- Houses the 400 V terminals of a vacuum pump, on the side of its round stainless skirt. The skirt is Ø410.3 and 80 mm high, and forms the box's inner wall.
- Datum: the pump's axis and the skirt's lower edge, on which the pump stands in store.
- A ceramic block, 22 × 102 × 18 mm, hangs from the roof on two M5 studs, centred 246 mm out. An M5 earth stud stands 222 mm out and 62 mm to the front.
- Heater leads come through the skirt 36 mm up. Plant cables enter from the back through two M16 glands, 37 mm up, 218 and 250 mm out.
- A flat lid closes it from below, with its underside 20 mm up. Its four posts, Ø10, stand on the roof 195 and 273 mm out, 95 mm to either side.
- An oil trap begins 385 mm out.
- The skirt may reach 150 °C. Drips must stay out, and the outside must wipe clean.
- Quantity: 200 a year.

Only a roof and three walls are needed, because the skirt closes the fourth side and the lid the bottom. I laser-cut them as one blank of 1.5 mm stainless 304 and fold the walls down, which needs no press tool. The steel welds to the skirt, so the earth stud is joined to the pump's body, and it wipes clean without paint.

The box is 220 mm wide and reaches 285 mm from the axis. That leaves 26.5 mm between block and outer wall for bending the plant's wires. At 60 mm high, it leaves 19 mm between the block and the lid.

The walls run down to the skirt's lower edge, 20 mm below the lid, so lid and screws stay off the ground. The roof's inner edge is cut to the skirt's curve. The side walls lap the ends of the outer wall with a 0.2 mm gap, which is easy to weld drip-tight. Both gland holes are Ø16.4, in the back wall.

The part in CadQuery (millimetres):

```python
"""Terminal box. Top with three walls folded down; the side walls lap the ends of the outer one, named front below."""

from math import sqrt
import cadquery as cq

BORE = 400
WALL = 3
BODY_D = BORE + 2 * WALL  # the pump's body tube, above the skirt
PLAY = 0.3
SKIRT_T = 2
SKIRT_BORE = BODY_D + PLAY  # the skirt closes round a turned rim on the pump, as wide as the body tube
SKIRT_D = SKIRT_BORE + 2 * SKIRT_T
BOX_X, BOX_W, BOX_H, SHEET = 285, 220, 60, 1.5
CORNER_GAP = 0.2  # between the folded walls; corners and the seam to the skirt are welded drip-tight and dressed
BOX_IN = BOX_H - SHEET
TOP_X, TOP_Y, WALL_H = BOX_X - 2 * SHEET, BOX_W / 2 - 2 * SHEET, BOX_H - 2 * SHEET  # bends of radius SHEET
SIDE_FROM, FRONT_Y = sqrt((SKIRT_D / 2) ** 2 - TOP_Y ** 2), BOX_W / 2 - SHEET - CORNER_GAP
GLAND_XS = (250, 218)
GLAND_Z = 37
GLAND_HOLE = 16.4


def bend(plane, start, length):
    """Quarter-round fold from the top down to a wall."""
    inner, outer = SHEET * sqrt(0.5), 2 * SHEET * sqrt(0.5)
    return (
        plane.moveTo(start + SHEET, WALL_H)
        .lineTo(start + 2 * SHEET, WALL_H)
        .threePointArc((start + outer, WALL_H + outer), (start, WALL_H + 2 * SHEET))
        .lineTo(start, WALL_H + SHEET)
        .threePointArc((start + inner, WALL_H + inner), (start + SHEET, WALL_H))
        .close()
        .extrude(length)
    )


top = (
    cq.Workplane("XY", origin=(SIDE_FROM, 0, BOX_IN))
    .box(TOP_X - SIDE_FROM, 2 * TOP_Y, SHEET, centered=(False, True, False))
    .cut(cq.Workplane("XY").circle(SKIRT_D / 2).extrude(BOX_H + SHEET))
)

front = bend(cq.Workplane("XZ", origin=(0, TOP_Y, 0)), TOP_X, 2 * TOP_Y).union(
    cq.Workplane("XY", origin=(BOX_X - SHEET, 0, 0))
    .box(SHEET, 2 * FRONT_Y, WALL_H, centered=(False, True, False))
)

side = bend(cq.Workplane("YZ", origin=(SIDE_FROM, 0, 0)), TOP_Y, TOP_X - SIDE_FROM).union(
    cq.Workplane("XY", origin=(SIDE_FROM, BOX_W / 2 - SHEET, 0))
    .box(BOX_X - SIDE_FROM, SHEET, WALL_H, centered=False)
)

glands = (
    cq.Workplane("XZ", origin=(0, BOX_W / 2, 0))
    .pushPoints([(x, GLAND_Z) for x in GLAND_XS])
    .circle(GLAND_HOLE / 2)
    .extrude(SHEET)
)

result = top.union(front).union(side).union(side.mirror("XZ")).cut(glands)
```
